A gear motor drives a parallel shaft below it at the same speed. One gear design is wanted for both shafts.
- Shaft centres: 50 mm apart, within 0.15 mm.
- Both shafts: 12 mm diameter, with a flat 5 mm from the axis. On the lower shaft the flat runs from 10 to 20 mm, measured from the gear's outer face.
- Torque 2 N m at 120 rpm, both directions.
- Room: 29 mm radius round the lower shaft for the first 13 mm from the outer face; beyond that the housing's floor lies 12 mm below the shaft's axis. 22 mm along the shafts from the outer face to the motor's bracket. Motor screw heads fill the last 5 mm beyond 17 mm radius.
- Greased, inside a closed housing.
- The gear must come off for repair.
- 200 a year.

Equal speeds on 50 mm centres mean two 50 mm pitch circles. I take module 1 with 50 teeth: the 52 mm tips fit the room with 3 mm to spare, and the 0.25 mm root clearance is more than the 0.15 mm centre error.

The tooth force is 2 N m / 25 mm = 80 N. On a 10 mm face that bends the teeth with about 20 MPa, so plain C45 needs no hardening. The blank is turned and the teeth are hobbed.

A 22 mm hub, 10 mm long, stands on one side and passes inside the motor's screw heads. On the lower shaft it clears the housing's floor by 1 mm, so it can't grow. An M5 set screw in the hub bears on the shaft's flat, so the gear comes off with one key. Eight 8 mm holes in the web save about 32 g.

The model, in FreeCAD:

```python
"""Spur gear."""

import math
import FreeCAD as App
import Part
from FreeCAD import Vector

PRESSURE_ANGLE, BACKLASH = 20, 0.12
SHAFT_D = 12
SPUR_MODULE = 1
SPUR_TEETH = 50
SPUR_FACE = 10
SPUR_HUB_D = 22
SPUR_HUB_L = 10
SPUR_HOLE_D, SPUR_HOLE_R, SPUR_HOLES = 8, 15.5, 8
SPUR_SCREW = SPUR_FACE + SPUR_HUB_L / 2


def broken(corners):
    """Corners (diameter, z) of a turned outline; a third number chamfers that corner."""
    points = []
    for before, corner, after in zip([corners[-1], *corners], corners, [*corners[1:], corners[0]]):
        for d, z, *_ in (before, after) if len(corner) == 3 else ():
            share = corner[2] / math.hypot((d - corner[0]) / 2, z - corner[1])
            points.append((corner[0] + (d - corner[0]) * share, corner[1] + (z - corner[1]) * share))
        points += [corner] * (len(corner) == 2)
    return points


def spin(corners):
    """Revolves an outline about z."""
    points = [Vector(d / 2, 0, z) for d, z in broken(corners)]
    half = Part.Face(Part.makePolygon(points + points[:1]))
    return half.revolve(Vector(0, 0, 0), Vector(0, 0, 1), 360)


def teeth(module, count, addendum=1):
    """The section of an involute gear, with a tooth on +x."""
    pitch, alpha = module * count / 2, math.radians(PRESSURE_ANGLE)
    base, root, tip = pitch * math.cos(alpha), pitch - 1.25 * module, pitch + addendum * module
    involute = lambda r: math.tan(a := math.acos(min(base / r, 1))) - a
    half = lambda r: math.pi / 2 / count - BACKLASH / 2 / pitch + involute(pitch) - involute(r)
    polar = lambda r, a: Vector(r * math.cos(a), r * math.sin(a), 0)
    radii = [root, pitch, tip]
    gap = math.pi / count
    edges = []
    for k in range(count):
        middle = math.tau * k / count
        arcs = [
            [polar(r, middle - half(r)) for r in radii],
            [polar(tip, middle + s * half(tip)) for s in (-1, 0, 1)],
            [polar(r, middle + half(r)) for r in reversed(radii)],
            [polar(root, middle + a) for a in (half(root), gap, 2 * gap - half(root))],
        ]
        edges += [Part.Arc(*points).toShape() for points in arcs]
    return Part.Face(Part.Wire(edges))


SPUR_L = SPUR_FACE + SPUR_HUB_L
SPUR_HUB = [(SHAFT_D, 0, 0.5), (SPUR_HUB_D, 0), (SPUR_HUB_D, SPUR_L, 0.5), (SHAFT_D, SPUR_L, 0.5)]

gear = teeth(SPUR_MODULE, SPUR_TEETH).extrude(Vector(0, 0, SPUR_FACE))
gear = gear.cut(Part.makeCylinder((SHAFT_D + 2) / 2, SPUR_FACE))
gear = gear.fuse(spin(SPUR_HUB)).removeSplitter()

holes = []
for k in range(SPUR_HOLES):
    a = math.tau * k / SPUR_HOLES
    place = Vector(SPUR_HOLE_R * math.cos(a), SPUR_HOLE_R * math.sin(a), -1)
    holes.append(Part.makeCylinder(SPUR_HOLE_D / 2, SPUR_FACE + 2, place))
gear = gear.cut(holes)

screw = Part.makeCylinder(5 / 2, SPUR_HUB_D, Vector(0, 0, SPUR_SCREW), Vector(1, 0, 0))
gear = gear.cut(screw)

result = gear
Part.show(result)
```
